A cryopump vents through a small spring-loaded valve at the end of a horizontal pipe. This part is the valve's fixed housing. All positions are distances outward from the pipe's end.

The pipe is 304, 16 mm outside and 13 mm inside, and joins the housing permanently. A cap 40 mm across, which carries the moving parts, is screwed on by hand. It has an internal M34 × 1.5 thread from its skirt edge at 4 mm to 15 mm, and a 34.5 mm undercut from there to its floor at 18 mm. A 27 × 2 mm O-ring seals against that floor. The cap also keeps in a mesh thimble, 23.9 mm across, which stands between 1.5 and 17.8 mm. The valve stem hangs inside the thimble.

Normally there is vacuum inside; when venting, up to 20 kPa above the atmosphere. A hand may press down on the cap's outer end, at 21 mm, with 200 N. Bakes reach 70 °C. Annual need: 400.

A cap tightened by hand must squeeze its O-ring by the same amount every time. The housing therefore has a 40 mm shoulder that stops the cap's skirt, metal on metal. The threaded part then ends 1.5 mm short of the cap's floor, which squeezes the 2 mm cord by 25%.

Vacuum pulls that ring inward. A nose 27 mm outside with a 1.5 mm wall stands inside it and holds it in place. The nose ends 0.2 mm short of the cap's floor, so it never takes the load from the shoulder. Its 24 mm bore takes the mesh thimble.

At the back, a 16.2 mm socket 4 mm deep takes the pipe for welding. A ledge 1.5 mm thick stops the pipe and carries the thimble. The hole through the ledge is 13 mm, like the pipe's bore, so gas meets no step.

The housing is turned from 304 bar. The thread has a relief groove at the shoulder, so the cap can screw fully home.

The model, in FreeCAD:

```python
"""Relief body. z runs outward from its back face, so the pipe's end is at z = 4."""

import FreeCAD as App
import Part
from FreeCAD import Vector

LEAD_IN = 1
WELD_GAP = 0.2
PITCH = {3: 0.5, 4: 0.7, 5: 0.8, 6: 1, 10: 1, 14: 1.5, 16: 1, 20: 1.5, 34: 1.5}
GLAND_H = 1.5
ELBOW_D = 16
ELBOW_WALL = 1.5
RELIEF_D = 40
RELIEF_BACK = 8
RELIEF_NOSE = 22
RELIEF_M = 34
RELIEF_SOCKET, RELIEF_FLOOR, RELIEF_BORE, RELIEF_RING = 4, 5.5, 24, 27


def disc(d, z0, z1):
    return Part.makeCylinder(d / 2, z1 - z0, Vector(0, 0, z0))


def stud(m, root, tip):
    """A male thread with a relief at its shoulder and a chamfer at its tip."""
    step = PITCH[m]
    relief = disc(m - 1.5 * step, root, root + 2 * step)
    thread = disc(m, root + 2 * step, tip - 0.75 * step)
    end = Part.makeCone(m / 2, m / 2 - 0.75 * step, 0.75 * step,
                        Vector(0, 0, tip - 0.75 * step))
    return relief.multiFuse([thread, end])


def rims(p, *places):
    """The round edges about z at these (diameter, height)."""
    return [e for e in p.Edges if isinstance(e.Curve, Part.Circle) for d, z in places
            if abs(2 * e.Curve.Radius - d) < 0.001
            and (e.Curve.Center - Vector(0, 0, z)).Length < 0.001]


p = disc(RELIEF_D, 0, RELIEF_BACK).multiFuse([
    stud(RELIEF_M, RELIEF_BACK, RELIEF_NOSE - GLAND_H),
    disc(RELIEF_RING, RELIEF_BACK, RELIEF_NOSE - WELD_GAP),
]).removeSplitter()
p = p.cut(disc(ELBOW_D + WELD_GAP, 0, RELIEF_SOCKET))
p = p.cut(disc(ELBOW_D - 2 * ELBOW_WALL, 0, RELIEF_FLOOR))
p = p.cut(disc(RELIEF_BORE, RELIEF_FLOOR, RELIEF_NOSE)).removeSplitter()
p = p.makeChamfer(LEAD_IN, rims(p, (RELIEF_D, 0), (RELIEF_D, RELIEF_BACK)))

result = p
Part.show(result)
```
